Standing on a robot's base reducer, this part turns with the whole arm and carries its shoulder; 400 a year. With x ahead, y up from the floor and z across, it sits at y = 270 on a carrier 290 across (sixteen M16, 122 from the vertical axis) that twists it with 9 kN m, and holds an upright motor above (180 pilot, four M12 on 215). The shoulder axis is at x = 350, y = 750: reducer seated at z = 100 (284 body, 50 deep, sixteen M12 on 304), the same motor seated at z = 20 from the other side, 11 kN m. A 40 mm balancer pin at (−335, 640), seated at z = 245, pulls up to 32 kN, 30 beyond its seat. The arm's buffers, 25 high, strike 212 from the shoulder axis, just past 0° and 146°, at up to 95° a second and with 130 kg held as far as 2.98 m out. Two lifting brackets bolt on at z = −245 and 365, with M16 at x = −30 and 90, y = 468. The foot turns over the base's guard ring (880 across, top at y = 275), covers it against fingers, and takes a 32 mm stop pin from below, 320 ahead of the vertical axis, which ends the arm's turn from up to 95° a second. Cables rise through a 60 hole at x = −235, z = −60 to a junction box on the rear face at x = −350 (four M8), and leave by an M32 connector at x = 30, y = 355 on the side at z = 212.

Every load here arrives off-centre, so I want a closed hollow body, and its curves and inner rooms call for a cored casting. It is ductile iron, sand-cast on its side, with walls of 16.

The carrier's screws each pass 9,000 / (16 × 0.122) = 4.6 kN. They go in from above, down a 290 well that the upright motor then fills, so the joint needs no outer flange. At the shoulder, motor and reducer share one bulkhead, 28 thick between their seats. That sinks the motor into the body, through an opening in the side.

A cross tower at the rear carries the balancer's pin in a bore for its whole 60 mm shank, since 32 kN at 30 mm tips it with 960 N m. The two stop lugs meet 11,000 / 0.212 = 52 kN from the drive alone. Each has a 30 mm rib behind it, and the wall under the rear lug is thickened. A strike at full speed is harder: the 130 kg carries ½ × 130 × (2.98 × 1.66)² = 1,590 J, and even a buffer squeezed through its whole 25 mm adds 64 kN on average, 116 kN in all, before the arm's own mass is counted. The lugs as drawn are not shown to hold that. Before the pattern is made, the strike must be worked out with the whole arm's inertia, and the lugs, ribs and walls under them thickened to suit. The stop pin under the foot is struck too: it meets at least 9,000 / 0.32 = 28 kN from the drive alone, and the 130 kg, up to 3.33 m from the vertical axis, carries ½ × 130 × (3.33 × 1.66)² = 1,990 J. Its bore, 46 deep, is not shown to hold that either, so the same working must size the bore and its boss. Bosses reach out to the lifting brackets.

The model, in build123d:

```python
"""Column."""

import math
from functools import cache
from itertools import accumulate
from typing import NamedTuple
from build123d import *

def polar(r, angle, centre=(0, 0)):
    return centre[0] + r * math.cos(math.radians(angle)), centre[1] + r * math.sin(math.radians(angle))


def ring_of(d, count, start=0, centre=(0, 0)):
    return [polar(d / 2, start + 360 * k / count, centre) for k in range(count)]


def corners(x, y):
    return [(x, y), (-x, y), (-x, -y), (x, -y)]


class Holes(NamedTuple):
    """Like holes along a plane's normal, from start to end. Threaded ones are tapped as far as tap."""
    plane: Plane
    spots: list
    d: float
    start: float
    end: float
    tap: float | None = None
    fine: float = 0
    reamed: bool = False

    @property
    def pitch(self):
        return self.fine or {3: 0.5, 4: 0.7, 5: 0.8, 6: 1, 8: 1.25, 10: 1.5, 12: 1.75, 16: 2}[self.d]


class Motor(NamedTuple):
    """A servomotor behind its flange face at z = 0. Stack, brake and resolver are distances behind that face."""
    square: float
    length: float
    pilot: float
    circle: float
    hole: float
    flange: float
    shaft: tuple
    tap: int
    key: tuple
    rotor: float
    bearing: tuple
    stack: tuple
    brake: tuple
    resolver: tuple
    seal: tuple = ()

    @property
    def spots(self):
        return ring_of(self.circle, 4, 45)

    @property
    def centre_tap(self):  # DIN 332
        return Holes(ACROSS, [(0, 0)], self.tap, self.shaft[1], self.shaft[1] - 3 * self.tap, self.shaft[1] - 2.25 * self.tap)

    @property
    def sockets(self):
        return [(self.square / 2 + 20, y, 48 - self.length) for y in (self.square / 6, -self.square / 6)]


class Reducer(NamedTuple):
    """A cycloidal reducer about z, seated at z = 0, from its back to its output face at rise."""
    ratio: int
    body: float
    bore: float
    back: float
    rise: float
    flange: tuple
    case_spots: list
    carrier: float
    carrier_spots: list
    race: float


class Key(NamedTuple):
    width: float
    height: float
    length: float
    sunk: float


ACROSS = Plane.XY
UPRIGHT = Plane.ZX
draft = math.tan(math.radians(1.5))
shoulder = (350, 750)
a2_limits = (0, 146)
overrun = 2  # degrees from a software limit to its buffer
main_motor = Motor(192, 310, 180, 215, 13.5, 16, (32, 58), 12, Key(10, 8, 45, 5), 100, (35, 72, 17), (55, 165), (222, 262), (270, 294), (35, 52, 7))
a1_gear = Reducer(185, 353, 322, -50, 110, (395, 0, 30), ring_of(374, 16, 11.25), 290, [polar(122, q + a) for q in range(0, 360, 90) for a in (-21, -7, 7, 21)], 24)
a2_gear = Reducer(201, 284, 260, -50, 75, (325, 0, 30), ring_of(304, 16, 11.25), 240, ring_of(190, 12, 15), 20)
grommet_d = 60
base_seat = 160
stop_pin_r = 320
arm_buffer = (36, 25, 8)
box_floor = 8
box_window = (100, 50)
box_holes = Holes(ACROSS, corners(88, 22), 9, box_floor, 0)
column_wall, head_r, disc_r, disc_under = 16, 255, 455, 285
column_middle = [(385, 296), (392, 400), (445, 492), *[polar(head_r, a, shoulder) for a in (-40, -10, 20, 50, 80, 105, 128)], (30, 838), (-130, 765), (-270, 725), (-328, 685), (-343, 610), (-343, 460), (-343, 296)]
column_flank = [(270, 296), (290, 410), (375, 505), *[polar(head_r - 17, a, shoulder) for a in (-48, -12, 20, 50, 80, 108, 138)], (50, 776), (-100, 696), (-230, 670), (-292, 645), (-312, 585), (-315, 450), (-315, 296)]
column_sweep = [(97, 0.03, 16), (93, 0.03, 6), (80, 0.02, 1), (45, 0.01, 0), (0, 0, 0), (-60, 0.12, 0), (-120, 0.42, 0), (-170, 0.76, 0), (-200, 0.96, 1), (-218, 1, 8), (-226, 1, 18), (-228, 1, 27)]
saddle_middle = [(330, 299), (325, 380), (280, 470), (180, 540), (60, 590), (-80, 635), (-205, 655), (-282, 622), (-310, 540), (-312, 420), (-312, 299)]
saddle_flank = [(255, 299), (245, 365), (200, 440), (120, 495), (20, 535), (-90, 580), (-200, 612), (-274, 590), (-300, 520), (-302, 420), (-302, 299)]
saddle_sweep = [(20, 0, 0), (70, 0.06, 0), (120, 0.35, 0), (160, 0.72, 0), (186, 0.96, 1), (202, 1, 8), (210, 1, 18), (212, 1, 27)]
motor_opening = [(528, 760), (475, 885), (345, 940), (220, 880), (145, 755), (130, 650), (200, 600), (330, 588), (470, 632)]
tower_centre, tower_size, tower_z = (-335, 592), (130, 194), (-190, 224)
tower_floor, tower_throat = tower_z[0] + column_wall, (-298, 624)
well_d, motor_seat_d, a1_motor_y, a2_seat, a2_motor_z = 290, 274, 303, 100, 20
a1_face = base_seat + a1_gear.rise
pivot = (-335, 640)
pin_seat = 245
COLUMN_PAD = Plane((-350, 410, -35), (0, 0, 1), (-1, 0, 0))
pocket_centre = (30, 560)
bracket_spots, bracket_z = [(-60, -92), (60, -92)], (-245, 365)
column_bolts = Holes(UPRIGHT, a1_gear.carrier_spots, 17.5, a1_face, a1_motor_y)
a1_motor_taps = Holes(UPRIGHT, main_motor.spots, 12, a1_motor_y, a1_motor_y - 26, a1_motor_y - 21)
a2_case_taps = Holes(ACROSS.shift_origin(shoulder), a2_gear.case_spots, 12, a2_seat, a2_seat - 30, a2_seat - 24)
a2_motor_taps = Holes(ACROSS.shift_origin(shoulder), main_motor.spots, 12, a2_motor_z, a2_motor_z + 21, a2_motor_z + 17)
a2_drain_tap = Holes(ACROSS.shift_origin(shoulder), [(0, -120)], 16, a2_motor_z, a2_seat + a2_gear.back - 2, a2_seat + a2_gear.back - 2, fine=1.5)
bracket_taps = [Holes(ACROSS.shift_origin(pocket_centre), bracket_spots, 16, z, z - math.copysign(28, z), z - math.copysign(24, z)) for z in bracket_z]
column_box_taps = Holes(COLUMN_PAD, box_holes.spots, 8, 0, -18, -14)
pivot_bore = Holes(ACROSS, [pivot], 40, pin_seat, pin_seat - 75, reamed=True)
drift_hole = Holes(ACROSS, [pivot], 16, tower_z[0], tower_z[0] + 20)
disc_holes = Holes(UPRIGHT, corners(310, 240), 6.6, disc_under, disc_under + 30)  # for clamping, and too small for a finger
riser_hole = Holes(UPRIGHT, [(-60, -235)], grommet_d, disc_under, disc_under + 24)
vent_angle = 31.5
a1_vent_tap = Holes(UPRIGHT, [polar(126, vent_angle)], 16, a1_motor_y, a1_motor_y - 25, a1_motor_y - 16, fine=1.5)
a1_vent_way = Holes(Plane(UPRIGHT.location * Rot(0, 0, vent_angle) * Pos(main_motor.pilot / 2, 0, a1_face + 7) * Rot(0, 81, 0)), [(0, 0)], 8, -1, 36)
stop_pin_bore = Holes(UPRIGHT, [(0, stop_pin_r)], 32, disc_under, disc_under + 46, reamed=True)
column_coupler_tap = Holes(ACROSS, [(30, 355)], 32, saddle_sweep[-1][0], 192, 192, fine=1.5)
link_face = 170
block_size = (60, 50, 38)
a2_stop_r = 212


def turned(outline, plane=ACROSS, mode=Mode.ADD):
    """Revolves corners (r, z), or (r, z, fillet), about the plane's normal."""
    with BuildSketch(Plane(plane.origin, plane.x_dir, -plane.y_dir)) as half:
        Polygon(*[p[:2] for p in outline], align=None)
        for r, z, radius in (p for p in outline if len(p) == 3):
            fillet(half.vertices().sort_by_distance((r, z))[0], radius)
    revolve(half.sketch, Axis(plane.origin, plane.z_dir), mode=mode)


def rod(d, start, end, spots=((0, 0),), plane=ACROSS, mode=Mode.ADD):
    with Locations(*[plane.location * Pos(x, y, (start + end) / 2) for x, y in spots]):
        Cylinder(d / 2, abs(end - start), mode=mode)


def bore(d, start, end, spots=((0, 0),), plane=ACROSS):
    rod(d, start, end, spots, plane, Mode.SUBTRACT)


def drill(*groups):
    cutters = []
    for h in groups:
        mouth, r = h.start + math.copysign(0.5, h.start - h.end), h.d / 2
        side = [(r, h.end)] if h.tap in (None, h.end) else [(r, h.tap), (r - h.pitch / 2, h.tap), (r - h.pitch / 2, h.end)]
        with BuildPart(mode=Mode.PRIVATE) as hole:
            turned([(0, mouth), (r, mouth), *side, (0, h.end)])
        cutters += [h.plane.location * Pos(*at) * hole.part for at in h.spots]
    add(cutters, mode=Mode.SUBTRACT)


def pad(size, radius, levels, plane=ACROSS, mode=Mode.ADD):
    """A rounded rectangle carried through levels (z, inset)."""
    faces = []
    for z, inset in levels:
        with BuildSketch(plane.offset(z)) as rim:
            RectangleRounded(size[0] - 2 * inset, size[1] - 2 * inset, radius - inset)
        faces += rim.sketch.faces()
    loft(faces, ruled=True, mode=mode)


def seat(d, mouth, floor, plane=ACROSS):
    """A pilot bore with its lead-in."""
    lead = math.copysign(0.5, floor - mouth)
    turned([(0, mouth - lead), (d / 2 + 1, mouth - lead), (d / 2, mouth + lead), (d / 2, floor), (0, floor)], plane, Mode.SUBTRACT)


def lug(size, root, top, at):
    with BuildPart(mode=Mode.PRIVATE) as post:
        with BuildSketch(Plane(at).offset(root)):
            RectangleRounded(*size, 11)
        extrude(amount=top - root, taper=1.5)
        chamfer(post.edges().group_by(Axis.Z)[-1], 3)
    add(post.part)


def lug_places(centre, radius, angles):
    """The two lugs that a stop block's buffers meet, just past each end of its swing."""
    return [Pos(*centre) * Rot(0, 0, angle + side * overrun) * Pos(radius, side * (block_size[1] / 2 + arm_buffer[1] + 19)) for angle, side in zip(angles, (-1, 1))]


lug_size, lug_root, lug_top = (50, 42), 70, link_face - 4
A2_LUGS = lug_places(shoulder, a2_stop_r, a2_limits)
a2_rib_size, a2_rib_top, a2_rib_turn = (30, 100), 160, 36  # behind each A2 lug
A2_RIBS = [at * Rot(0, 0, side * a2_rib_turn) * Pos(0, side * (a2_rib_size[1] / 2 - 8)) for at, side in zip(A2_LUGS, (-1, 1))]
A2_PAD, a2_pad_size, a2_pad_floor = Plane(A2_LUGS[1] * Pos(-35, 0)), (100, 90), 62  # a thicker wall from the rear lug to the reducer's ring


def stop_lugs(places):
    for at in places:
        lug(lug_size, lug_root, lug_top, at)


def even(flat, layers=0):
    """Rows at even steps, or so many layers that thin toward the ends, on curves that pass through the given rows and never overshoot them."""
    steps = [math.hypot(b[0] - a[0], max(abs(v - u) for u, v in zip(a[1:5], b[1:5]))) for a, b in zip(flat, flat[1:])]
    rates = [[(v - u) / h for u, v in zip(a, b)] for a, b, h in zip(flat, flat[1:], steps)]
    slopes = [rates[0], *([2 * p * q / (p + q) if p * q > 0 else 0 for p, q in zip(a, b)] for a, b in zip(rates, rates[1:])), rates[-1]]
    out, count = [], layers or min(max(round(sum(steps) / 15), 20), 40)
    for i in range(count):
        s, k = sum(steps) * math.sin(i * math.pi / 2 / (count - 1)) ** 2 if layers else i * sum(steps) / (count - 1), 0
        while k < len(steps) - 1 and s > steps[k]:
            s, k = s - steps[k], k + 1
        t, h = s / steps[k], steps[k]
        out.append([(1 + 2 * t) * (1 - t) ** 2 * a + t * (1 - t) ** 2 * h * p + t * t * (3 - 2 * t) * b + t * t * (t - 1) * h * q for a, b, p, q in zip(flat[k], flat[k + 1], slopes[k], slopes[k + 1])])
    return out


def swept(middle, flank, stations, layers, wall=0):
    """A smooth solid along z whose side outline blends from middle to flank, or with wall the room in it."""
    first, last = stations[0][0], stations[-1][0]
    squeeze = 1 - 2 * wall / abs(last - first)
    spacing = [0, *accumulate(math.dist(a, b) for a, b in zip(middle, middle[1:]))]
    wires = []
    for z, blend, inset in even(stations, layers):
        level = (first + last) / 2 + (z - (first + last) / 2) * squeeze
        points = [Vector(*a, level) * (1 - blend) + Vector(*b, level) * blend for a, b in zip(middle, flank)]
        runs = [(b - a).normalized() for a, b in zip(points, points[1:])]
        ways = [Vector(0, 1), *[(a + b).normalized() for a, b in zip(runs, runs[1:])], Vector(0, -1)]
        points = [p + Vector(-w.Y, w.X) * (inset * (0.5 if wall else 1) + abs(z) * draft + 1.1 * wall) for p, w in zip(points, ways)]
        for foot in (0, -1):
            points[foot] += Vector(0, 0.75 * wall)
        wires.append(Wire([Edge.make_spline(points, parameters=[s / spacing[-1] for s in spacing]), Edge.make_line(points[-1], points[0])]))
    return Solid.make_loft(wires)


def tower(wall):
    with BuildPart(mode=Mode.PRIVATE) as post:
        for plane, length in [(-ACROSS, -tower_z[0] - wall), (ACROSS, tower_z[1] - wall)]:
            with BuildSketch(plane.shift_origin((*tower_centre, 0))):
                RectangleRounded(tower_size[0] - 2 * wall, tower_size[1] - 2 * wall, 36 - wall)
            extrude(amount=length, taper=1.4)
        if not wall:
            fillet(post.faces().filter_by(Plane.XY).edges(), 11)
    add(post.part)


@cache
def column_skin():
    with BuildPart() as skin:
        add(swept(column_middle, column_flank, column_sweep, 34))
        add(swept(saddle_middle, saddle_flank, saddle_sweep, 18))
        turned([(0, a1_face - 5), (162, a1_face - 5), (172, disc_under), (disc_r - 3, disc_under), (disc_r, disc_under + 3), (disc_r, 298), (disc_r - 5, 303), (250, 322), (0, 322)], UPRIGHT)
        tower(0)
        pad((228, 148), 20, [(-40, -4), (0, 0)], COLUMN_PAD)
        turned([(0, 90), (176, 90), (172, a2_seat), (0, a2_seat)], a2_case_taps.plane)
        turned([(0, 170), (44, 170), (41, pin_seat), (0, pin_seat)], ACROSS.shift_origin(pivot))
        stop_lugs(A2_LUGS)
        for at in A2_RIBS:
            lug(a2_rib_size, lug_root, a2_rib_top, at)
        for u, v in bracket_spots:  # bosses and outriggers for the lifting brackets
            at = ACROSS.shift_origin((pocket_centre[0] + u, pocket_centre[1] + v))
            turned([(0, -200), (38, -200), (31, bracket_z[0]), (0, bracket_z[0])], at)
            turned([(0, 170), (36, 170), (28, bracket_z[1]), (0, bracket_z[1])], at)
    return skin.part


@cache
def column_room():
    with BuildPart() as room:
        add(swept(column_middle, column_flank, column_sweep, 38, column_wall))
        add(swept(saddle_middle, saddle_flank, saddle_sweep, 18, column_wall))
        tower(column_wall)
        turned([(0, tower_floor), (25, tower_floor, 5), (28, -90), (0, -90)], ACROSS.shift_origin(tower_throat))  # leaves no feather edge where the two rooms meet
        pad(a2_pad_size, 24, [(a2_pad_floor, 8), (a2_seat, 0)], A2_PAD, Mode.SUBTRACT)
        rod(well_d, a1_motor_y + 2, 1000, plane=UPRIGHT)
        with BuildSketch(Plane.XY.offset(-240)):
            with BuildLine():
                Spline(*motor_opening, periodic=True)
            make_face()
        extrude(amount=60)
        pad(box_window, 8, [(-70, -4), (10, -4)], COLUMN_PAD)
        turned([(0, a2_motor_z - 2), (150, a2_motor_z - 2), (170, 50), (172, 120), (0, 120)], a2_case_taps.plane, Mode.SUBTRACT)
        bore(80, pivot_bore.end + 1, pin_seat, [pivot])
        bore(72, disc_under, stop_pin_bore.end - 1, stop_pin_bore.spots, UPRIGHT)
    return room.part


with BuildPart() as column:
    add(column_skin())
    add(column_room(), mode=Mode.SUBTRACT)
    seat(a1_gear.carrier, a1_face - 5, a1_face, UPRIGHT)
    bore(main_motor.pilot, a1_face, a1_motor_y, plane=UPRIGHT)
    bore(motor_seat_d, a1_motor_y, a1_motor_y + 10, plane=UPRIGHT)
    seat(a2_gear.body, a2_seat, a2_seat + a2_gear.back - 2, a2_case_taps.plane)
    bore(main_motor.pilot, a2_seat, a2_motor_z, [shoulder])
    bore(motor_seat_d, a2_motor_z, a2_motor_z - 10, [shoulder])
    drill(column_bolts, a1_motor_taps, a2_case_taps, a2_motor_taps, *bracket_taps, column_box_taps, pivot_bore, drift_hole,
          disc_holes, riser_hole, stop_pin_bore, column_coupler_tap, a1_vent_tap, a1_vent_way, a2_drain_tap)

result = column.part
```
